This upright shaft swings the arm of a fraction collector. Heights are from its lower end.

- 0 to 8: gear sector, 10 mm bore, M4 set screw at 4.
- 32.1 to 40.1: stop arm, 10 mm bore, 3 mm spring pin across at 36.1.
- 42.2 to 52.2 and 100 to 110: bushes, 10 mm bore.
- 110 to 120: shaft collar.
- 304.5: middle of the arm's clamp, 10 thick, 10 mm bore. An M4 thumb screw with a 90 degree cone, blunted to 1 mm, must bring the arm back to one angle.

Set screw and cone come from the same side. Seen from above, the spring pin lies 69.8 degrees clockwise from it. The clamp must lift off within 35 mm.

A hand may push with 50 N, 123 mm out on the arm; the stop arm holds the turn. Salt buffer drips on the upper end. 600 a year.

The bores ask for a straight 10 mm shaft. The push bends it most at the upper bush: 50 N x 194.5 mm over 97 mm³ is 100 MPa, about 115 with the torsion of 6.15 N m. Stainless 303 yields at about 230 and stands the drips if they are wiped off.

I turn it from bar and grind it to 9.96 mm to run in the bushes. It is 329 mm long, so the clamp leaves the top after 29.5 mm. A ball end over a 7.5 mm neck leads the clamp back on.

A 90 degree V groove, its root 3.5 mm from the axis, runs from 276 mm to the top. The screw's cone centres on its flanks, which sets the arm's angle. In line with it, a flat 8 mm long takes the sector's set screw.

The 3 mm cross hole is drilled in a jig clocked on the groove, because any error between them turns the arm away from its stop position.

The model, in build123d:

```python
"""Post."""

import math
from build123d import *

PLATE_Z, PLATE_T = 72, 3
PLATE_TOP = PLATE_Z + PLATE_T
PILOT_L = 2.8
FLAT = 0.5
SECTOR_TEETH = 98
SECTOR_Z = 27
SECTOR_T = 8
STOP_ANGLE = 48
STOP_ARM_T = 8
THRUST_WASHER = (20, 10.5, 2)
END_FLOAT = 0.1
CROSS_PIN_D = 3
BUSH_FLANGE = (22, 3)
RUN = 0.04
POST_D, POST_TOP, POST_CROWN, POST_ANGLE = 10, 356, 4.5, 48
CROWN_NECK_D, CROWN_NECK_R = 7.5, 1  # under the post's ball end
ARM_ANGLE = -95
POST_VEE = 3.5
POST_VEE_FROM = 303
UP = (Align.CENTER, Align.CENTER, Align.MIN)


def polar(r, angle, about=(0, 0)):
    return (about[0] + r * math.cos(math.radians(angle)), about[1] + r * math.sin(math.radians(angle)))


SECTOR_ANGLE = POST_ANGLE + 180 + 2.5 * 360 / SECTOR_TEETH  # a gap lies on the line of centres
SECTOR_BACK = ARM_ANGLE + 180 - SECTOR_ANGLE  # its set screw lies in line with the post's groove
THRUST_Z = PLATE_TOP - PILOT_L - BUSH_FLANGE[1] - END_FLOAT - THRUST_WASHER[2]
CROSS_PIN_Z = THRUST_Z - STOP_ARM_T / 2
CROSS_PIN_ANGLE = STOP_ANGLE + 90 - SECTOR_BACK  # from the post's flat


def vee(root, end, length):
    """A 90 degree groove that opens toward +x and runs along z from its end, which has the cutter's cone."""
    with BuildPart() as groove:
        with BuildSketch(Plane.XY.offset(end)):
            Polygon((root, 0), (root + 3, -3), (root + 3, 3), align=None)
        extrude(amount=length)
        with BuildSketch(Plane.XY.offset(end)):
            Polygon((root, 0), (root + 3, 0), (root + 3, 3), align=None)
        revolve(axis=Axis((0, 0, end), (-math.copysign(1, length), 0, 0)), revolution_arc=180)
    return groove.part


def post_blank():
    with BuildPart() as blank:
        Cylinder((POST_D - RUN) / 2, POST_TOP - SECTOR_Z, align=UP)
        fillet(blank.edges().sort_by(Axis.Z)[-1], POST_CROWN)
        chamfer(blank.edges().sort_by(Axis.Z)[0], 0.5)
    return blank.part


CROWN_AT = ((POST_D - RUN) / 2 - POST_CROWN, POST_TOP - SECTOR_Z - POST_CROWN)
NECK_AT = polar(POST_CROWN + CROWN_NECK_R, -math.degrees(math.acos((CROWN_NECK_D / 2 + CROWN_NECK_R - CROWN_AT[0]) / (POST_CROWN + CROWN_NECK_R))), CROWN_AT)

with BuildPart() as post:
    add(post_blank())
    with BuildSketch(Plane.XZ):
        Polygon(CROWN_AT, NECK_AT, (POST_D, NECK_AT[1]), (POST_D, CROWN_AT[1]), align=None)
        with Locations((NECK_AT[0] + POST_D / 4, NECK_AT[1])):
            SlotCenterToCenter(POST_D / 2, 2 * CROWN_NECK_R)
        with Locations(CROWN_AT):
            Circle(POST_CROWN, mode=Mode.SUBTRACT)
    revolve(axis=Axis.Z, mode=Mode.SUBTRACT)
    with Locations(Pos(0, 0, CROSS_PIN_Z - SECTOR_Z) * Rot(0, 0, CROSS_PIN_ANGLE) * Rot(0, 90, 0)):
        Cylinder(CROSS_PIN_D / 2, 2 * POST_D, mode=Mode.SUBTRACT)
    with Locations((POST_D / 2 - FLAT, 0, 0)):
        Box(2, POST_D, SECTOR_T, align=(Align.MIN, Align.CENTER, Align.MIN), mode=Mode.SUBTRACT)
    add(vee(POST_VEE, POST_VEE_FROM - SECTOR_Z, POST_TOP - POST_VEE_FROM), mode=Mode.SUBTRACT)

result = post.part
```
